Under the recesses of a six-outlet power strip, one part must guide the child-safety shutters and insulate three contact bars. Datum: strip's middle at table level.

- Outlets from x = -143.5, pitch 45 mm; 4 mm pins at (±9.5, 0) and (0, -5) from each centre.
- Recesses are 40 mm long outside and end at z = 21, sides at y = ±12.25. Screw bosses end at z = 20, at (-121, -6.5) and (59, -6.5).
- Shutters: 26 mm wide, on a 5 mm barrel along y at z = 15. They slide 5 mm toward +y against a spring. Their ends have undersides at z = 14.1 and backs at y = 3. Tipped, they must not slide.
- Bars: spines 0.8 × 2.7 mm at y = 14, -14, -19, lower edges at z = 2.4, 2.4, 7.4. Jaws 5.2 mm high start 3.5 mm above those edges and reach the pins. Solder tags, 7.5 mm long and 4.4 mm high from the same lower edges, are centred at x = 113.5, 94.5, 104. Bars must stay in, upside down, for soldering.
- Clear 9.2 mm towers at (±162, ±15.5), (-76, 6.5), (59, 6.5).
- 10 A, flame resistant.

Thin walls close to warm contacts call for a stiff, flame-retardant plastic, so the carrier is injection moulded in PBT-GF30 V0. A 1.2 mm deck at z = 11.3 to 12.5 divides it. Shutter chambers open upward and contact pockets downward, so no slides are needed.

Two rails run along the recesses with 0.2 mm of play; they locate the carrier, and the one on the +y side gives the shutter springs a seat. A key between the middle recesses fixes it lengthwise.

In each chamber, low ribs guide the barrel. Catches 0.6 mm high stand just behind the shutter's ends. A level shutter passes 1 mm above them; a tipped one runs into them.

Each spine is pinched in four forks whose slots are 0.72 mm wide for the 0.8 mm strip, and it seats on the pocket rims. The earth spine lies close under the deck, so its forks rise through notches to give their outer prongs length to spring. Pocket walls 7.8 mm apart limit the jaws' spread.

The part in FreeCAD (millimetres):

```python
"""Carrier. A deck screwed under the wells: shutter chambers above it, contact pockets and the bars' forks below."""

import math

import FreeCAD as App
import Part
from FreeCAD import Vector

PIN_SPACING = 19
EARTH_OFFSET = 5
WELL_LENGTH = 37
WELL_WIDTH = 21.5
WELL_DEPTH = 17.5
ENTRY_D = 4.8
POLE_X = PIN_SPACING / 2
LIVE_HOLES = [(POLE_X, 0), (-POLE_X, 0)]  # line, neutral
EARTH_HOLE = (0, -EARTH_OFFSET)
HEIGHT = 40
SOCKETS, PITCH, FIRST_X = 6, 45, -143.5
SOCKET_X = [FIRST_X + i * PITCH for i in range(SOCKETS)]
GAP_X = [x + PITCH / 2 for x in SOCKET_X[:-1]]
WALL, WELL_WALL, RIB = 2, 1.5, 1.3
RIB_DRAFT = 0.5
PLAY = 0.2
LEAD_IN = 0.5
WELL_UNDER_Z = HEIGHT - WELL_DEPTH - WELL_WALL
CLEAR_D = 3.4
END_SCREW_X, END_SCREW_Y, MID_SCREW_Y = 162, 15.5, 6.5
TOWER_Z = 20
TOWER_D = 9.2
TOWER_BORE = 6.6
END_SCREWS = [(x, y) for x in (-END_SCREW_X, END_SCREW_X) for y in (END_SCREW_Y, -END_SCREW_Y)]
CASE_SCREWS = [*END_SCREWS, (GAP_X[1], MID_SCREW_Y), (GAP_X[4], MID_SCREW_Y)]
CARRIER_SCREWS = [(GAP_X[0], -MID_SCREW_Y), (GAP_X[4], -MID_SCREW_Y)]
DECK_Z, DECK, RAIL, RAIL_Z = 12.5, 1.2, 1.8, 23.5
POCKET_WIDTH, POCKET_END, POCKET_PLAY = 7.8, 2.5, 0.3
CHAMBER_END, CHAMBER_PLAY, TRACK_HEIGHT, LOCK_HEIGHT, LOCK_SIZE = 8.5, 0.8, 2.8, 0.6, (5, 1.5)
FORKS_AT, FORK_SIZE, FORK_GRIP = (22.5, 112.5, 202.5, 241), (1.5, 3.4), 0.08  # along a bar, from its first contact
FORK_FREE, FORK_BOW, SHUT_OFF = 3, 2.5, 3  # the prongs' free length above the spine; an earth fork's height above that, and its draft
DECK_UNDER_Z = DECK_Z - DECK
RAIL_Y = WELL_WIDTH / 2 + WELL_WALL + PLAY
STRIP = 0.8
SPINE_HEIGHT = 2.7
SLIT = 0.8
JAW_REACH = 14
JAW_HEIGHT = 5.2
EARTH_LEAD = 5
TAG_AT = 247.5
TAG_LENGTH = 7.5
JAW_FOOT = SPINE_HEIGHT + SLIT
BAR_HEIGHT = JAW_FOOT + JAW_HEIGHT
BAR_Z = DECK_UNDER_Z - PLAY - BAR_HEIGHT
POCKET_LENGTH = POCKET_END + JAW_REACH + STRIP / 2 + POCKET_PLAY


class Bar:
    def __init__(self, x, y, z, side):  # the hole that it serves, the height of its lower edge, the side on which its spine runs
        self.x, self.y, self.z, self.side = x, y, z, side


BARS = LINE, NEUTRAL, EARTH = Bar(*LIVE_HOLES[0], BAR_Z, 1), Bar(*LIVE_HOLES[1], BAR_Z, -1), Bar(*EARTH_HOLE, BAR_Z + EARTH_LEAD, -1)
RAMP_WIDTH = 7
RAMP_BACK = 3
BARREL_R = 2.5
SHUTTER_HALF = POLE_X + RAMP_WIDTH / 2
STOP_Y = POCKET_END + RIB - EARTH_OFFSET


def block(length, width, height, foot, draft=0):
    """A box centred on its foot, from which it narrows by the draft; with a negative height it hangs."""
    x, y, rise = length / 2, width / 2, abs(height)
    lean = rise * math.tan(math.radians(draft))
    wedge = Part.makeWedge(-x, 0, -y, lean - y, lean - x, x, rise, y, y - lean, x - lean)
    return wedge.rotated(Vector(0, 0, 0), Vector(1, 0, 0), math.copysign(90, height)).translated(foot)


def post(radius, height, foot, draft):
    """A round post that narrows from its foot by the draft, with its seam towards -x; with a negative height it hangs."""
    rise = abs(height)
    cone = Part.makeCone(radius, radius - rise * math.tan(math.radians(draft)), rise)
    axis = Vector(0, 0, 1) if height > 0 else Vector(0, 1, 0)
    return cone.rotated(Vector(0, 0, 0), axis, 180).translated(foot)


def pocket(bar, grown, z, height):
    """Round one pair of jaws, about the socket's middle."""
    middle = Vector(bar.x, bar.y + bar.side * (POCKET_LENGTH / 2 - POCKET_END), z)
    return block(POCKET_WIDTH + 2 * grown, POCKET_LENGTH + 2 * grown, height, middle, RIB_DRAFT)


def on_spine(bar, along):
    """The place on a bar's spine that lies so far from its first contact."""
    return FIRST_X + bar.x + along, bar.y + bar.side * JAW_REACH


def shutter_chamber():
    """Walls from deck to well round one shutter, with its track and catches."""
    side, hood, front = SHUTTER_HALF + CHAMBER_PLAY + RIB, POCKET_WIDTH / 2 + RIB, -POCKET_END - RIB
    wall_height = WELL_UNDER_Z - DECK_Z
    # the shutter's stop, behind the earth pin
    stop = block(2 * hood, RIB, wall_height, Vector(0, STOP_Y - RIB / 2, DECK_Z), RIB_DRAFT)
    parts = []
    walls = [((hood - RIB, -RAIL_Y - PLAY), (hood, STOP_Y)),  # beside the earth pin
             ((hood - RIB, front), (side, -POCKET_END)),  # close before the nose, so that no wire gets past it
             ((side - RIB, front), (side, CHAMBER_END))]
    for (x0, y0), (x1, y1) in walls:
        x, y = (x0 + x1) / 2, (y0 + y1) / 2
        parts += [block(x1 - x0, y1 - y0, wall_height, Vector(i, y, DECK_Z), RIB_DRAFT) for i in (-x, x)]
    # the barrel's track
    x, y = BARREL_R + (PLAY + RIB) / 2, (STOP_Y + RAIL_Y) / 2
    parts += [block(RIB, RAIL_Y - STOP_Y + PLAY, TRACK_HEIGHT, Vector(i, y, DECK_Z)) for i in (-x, x)]
    # catches that block a tilted shutter
    x, y = side - (RIB + LOCK_SIZE[0]) / 2, RAMP_BACK + PLAY + LOCK_SIZE[1] / 2
    parts += [block(*LOCK_SIZE, LOCK_HEIGHT, Vector(i, y, DECK_Z)) for i in (-x, x)]
    # hood over the earth's jaws
    parts.append(pocket(EARTH, DECK, DECK_Z, EARTH_LEAD))
    return stop.multiFuse(parts).removeSplitter()


def fork_bow():
    """An earth fork rises through the deck, to give its outer prong length."""
    height = EARTH.z + SPINE_HEIGHT + FORK_FREE + FORK_BOW - DECK_UNDER_Z
    return block(*FORK_SIZE, height, Vector(0, 0, DECK_UNDER_Z), SHUT_OFF)


def spine_fork(bar):
    """Hangs from the deck; its slot, narrower than the strip, pinches the spine and runs on to a round root, so that the prongs spring."""
    slot, tip = (STRIP - FORK_GRIP) / 2, bar.z - PLAY
    fork = block(*FORK_SIZE, tip - DECK_UNDER_Z, Vector(0, 0, DECK_UNDER_Z), RIB_DRAFT)
    root = PLAY + SPINE_HEIGHT + FORK_FREE
    if bar is EARTH:
        fork = fork.fuse(fork_bow())
    outline = [
        Vector(-FORK_SIZE[0], y, tip + z)
        for y, z in [
            (slot, root),
            (slot, LEAD_IN),
            (slot + LEAD_IN / 2, 0),
            (-slot - LEAD_IN / 2, 0),
            (-slot, LEAD_IN),
            (-slot, root),
        ]
    ]
    arc = Part.Arc(outline[-1], Vector(-FORK_SIZE[0], 0, tip + root + slot), outline[0])
    wire = Part.Wire(Part.makePolygon(outline).Edges + [arc.toShape()])
    return fork.cut(Part.Face(wire).extrude(Vector(2 * FORK_SIZE[0], 0, 0)))


start, end = FIRST_X - SHUTTER_HALF - CHAMBER_PLAY - RIB, on_spine(LINE, FORKS_AT[-1])[0] + DECK
edge = POCKET_LENGTH - POCKET_END + DECK
fence_x, fence_y = on_spine(NEUTRAL, TAG_AT)[0], on_spine(EARTH, 0)[1] + (FORK_SIZE[1] + DECK) / 2 - PLAY
step = fence_x + TAG_LENGTH / 2 + DECK
room = TOWER_D / 2 + POCKET_PLAY
chamber, forks = shutter_chamber(), [spine_fork(bar) for bar in BARS]
pockets = [pocket(bar, DECK, DECK_UNDER_Z, bar.z + SPINE_HEIGHT - DECK_UNDER_Z) for bar in BARS]  # their rims are the spines' seats
fence = block(TAG_LENGTH + 2 * DECK, DECK, BAR_Z - PLAY - DECK_UNDER_Z, Vector(fence_x, fence_y, DECK_UNDER_Z), RIB_DRAFT)

# The deck, cut back at the earth bar's tag
corners = [(start, -edge - EARTH_OFFSET), (step, -edge - EARTH_OFFSET), (step, -edge), (end, -edge), (end, edge), (start, edge)]
outline = Part.makePolygon([Vector(x, y, DECK_UNDER_Z) for x, y in corners + corners[:1]])
carrier = Part.Face(outline).extrude(Vector(0, 0, DECK))
# notches free the earth forks' outer prongs
notch_y = on_spine(EARTH, 0)[1] + (STRIP - FORK_GRIP) / 2 - FORK_SIZE[1] / 2
carrier = carrier.cut([
    block(FORK_SIZE[0] + 2 * DECK, FORK_SIZE[1], DECK, Vector(on_spine(EARTH, at)[0], notch_y, DECK_UNDER_Z))
    for at in FORKS_AT
])

# Rails lie along the wells and seat the springs; a key between the middle wells locates it lengthwise
rails = [
    block(end - start, RAIL, RAIL_Z - DECK_Z, Vector((start + end) / 2, y, DECK_Z), RIB_DRAFT)
    for y in (-RAIL_Y - RAIL / 2, RAIL_Y + RAIL / 2)
]
key = block(
    PITCH - WELL_LENGTH - 2 * WELL_WALL - PLAY / 2, RAIL, RAIL_Z - DECK_Z, Vector(GAP_X[2], 0, DECK_Z), RIB_DRAFT
)
carrier = carrier.multiFuse([*rails, key])
for x in SOCKET_X:
    for body in (chamber, *pockets):
        carrier = carrier.fuse(body.translated(Vector(x, 0, 0)))
carrier = carrier.removeSplitter()

# The pockets' walls limit the jaws' spread, and their roofs guide the pins
for bar, fork in zip(BARS, forks):
    roof = bar.z + BAR_HEIGHT + PLAY
    seat = BAR_Z + SPINE_HEIGHT
    cavity = pocket(bar, (roof - seat) * math.tan(math.radians(RIB_DRAFT)), seat, roof - seat)
    # the wall keeps its thickness where it passes a corner tower
    towers = [post(room + DECK, roof - seat, Vector(x, y, seat), -RIB_DRAFT) for x, y in END_SCREWS]
    for x in SOCKET_X:
        carrier = carrier.cut(cavity.translated(Vector(x, 0, 0)).cut(towers))
    carrier = carrier.cut([Part.makeCylinder(ENTRY_D / 2, DECK, Vector(x + bar.x, bar.y, roof)) for x in SOCKET_X])
    for at in FORKS_AT:
        carrier = carrier.fuse(fork.translated(Vector(*on_spine(bar, at), 0)))
carrier = carrier.fuse(fence)  # between the neutral's tag and the earth bar

# Its own screw towers, and room for the base's
for x, y in CARRIER_SCREWS:
    carrier = carrier.fuse(post(TOWER_D / 2, TOWER_Z - DECK_Z, Vector(x, y, DECK_Z), RIB_DRAFT))
    carrier = carrier.cut(
        post(TOWER_BORE / 2, TOWER_Z - WALL - DECK_UNDER_Z, Vector(x, y, DECK_UNDER_Z), RIB_DRAFT)
    )
    carrier = carrier.cut(Part.makeCylinder(CLEAR_D / 2, WALL, Vector(x, y, TOWER_Z - WALL)))
for x, y in CASE_SCREWS:
    for height in (HEIGHT, -HEIGHT):
        carrier = carrier.cut(post(room, height, Vector(x, y, DECK_UNDER_Z), -RIB_DRAFT))

result = carrier.removeSplitter()
Part.show(result)
```
